- Clamps the adjustable head of a bicycle hanger, by squeezing a steel neck onto a tube inside it.
- Datum: the neck's root. From there the neck is a plain cylinder, 22.2 mm in diameter and 11.5 mm long, with a 1.45 mm wall and a 3.2 mm slit on one side.
- The tube inside is steel, 19.05 mm in diameter.
- A square flange lies behind the neck's root. When the tube is pushed home, a 32.8 × 27 mm spacer touches the neck's front end.
- The clamp must hold 27 N m of twist, the whole bicycle hanging on one side, or 29 N m when the head is fully tilted.
- The owner slackens and tightens it from above, with an ordinary metric key.
- Indoors, in plain sight.
- Yearly need: 20,000.

With 11.5 mm of neck between flange and spacer, the collar can be 11 mm long. It is a slit ring of 30 mm diameter with a lug on the slit's side, 20 mm high and reaching 22 mm from the axis.

An M5 cap screw crosses the 2.5 mm slit from above. At 6 N m it pulls with about 6 kN. The ring's back pulls about as hard, so each half presses on the neck with 12 kN. With a friction of 0.15 on the tube, 2 × 12,000 × 0.15 × 0.0095 = 34 N m. That is 5 N m to spare on a tilted head, and needs a test on painted parts.

The shape is nearly constant along its length, which suits an extrusion in 6061-T6: bore and lug come with the profile, and each collar is parted off, drilled, tapped and slit. The thread in the lower lug is 8.75 mm long, 1.75 diameters, which aluminium needs more than steel would. The front edge is rounded to 1.5 mm.

CAD program (OpenSCAD, mm):

```openscad
// Collar.

$fn = 96;

neck_d = 22.2;
collar_d = 30;
collar_l = 11;
collar_round = 1.5;
// toward +Y, the side of the neck's slit
lug_y = 22;
lug_h = 20;
lug_r = 2;
collar_slit = 2.5;
clamp_y = 15.5;
clamp_thread = 5;
clamp_hole = 5.5;
lug_l = collar_l - collar_round;
eps = 0.01;

// Turns a part drawn along Z to lie along X, with its x toward +Y.
module along_x() {
    rotate([90, 0, 90]) children();
}

// Half of the disc's section, with the outer edge of its far face rounded.
module disc_profile() {
    hull() {
        square([collar_d / 2, collar_l - collar_round]);
        square([collar_d / 2 - collar_round, collar_l]);
        translate([collar_d / 2 - collar_round, collar_l - collar_round])
            circle(r = collar_round);
    }
}

// The outline of the lug, from the axis out to its two rounded corners.
module lug_section() {
    hull() {
        translate([0, -lug_h / 2])
            square([lug_y - lug_r, lug_h]);
        for (side = [-1, 1])
            translate([lug_y - lug_r, side * (lug_h / 2 - lug_r)])
                circle(r = lug_r);
    }
}

module collar() {
    difference() {
        along_x() {
            rotate_extrude() disc_profile();
            linear_extrude(height = lug_l) lug_section();
        }

        // bore
        along_x()
            translate([0, 0, -eps])
                cylinder(d = neck_d, h = collar_l + 2 * eps);

        // slit
        translate([0, lug_y, 0])
            cube([3 * collar_l, 2 * lug_y, collar_slit], center = true);

        // clamp screw: thread below the slit, clearance hole above
        translate([lug_l / 2, clamp_y, 0]) {
            translate([0, 0, -lug_h])
                cylinder(d = clamp_thread, h = lug_h + eps);
            cylinder(d = clamp_hole, h = lug_h);
        }
    }
}

collar();
```
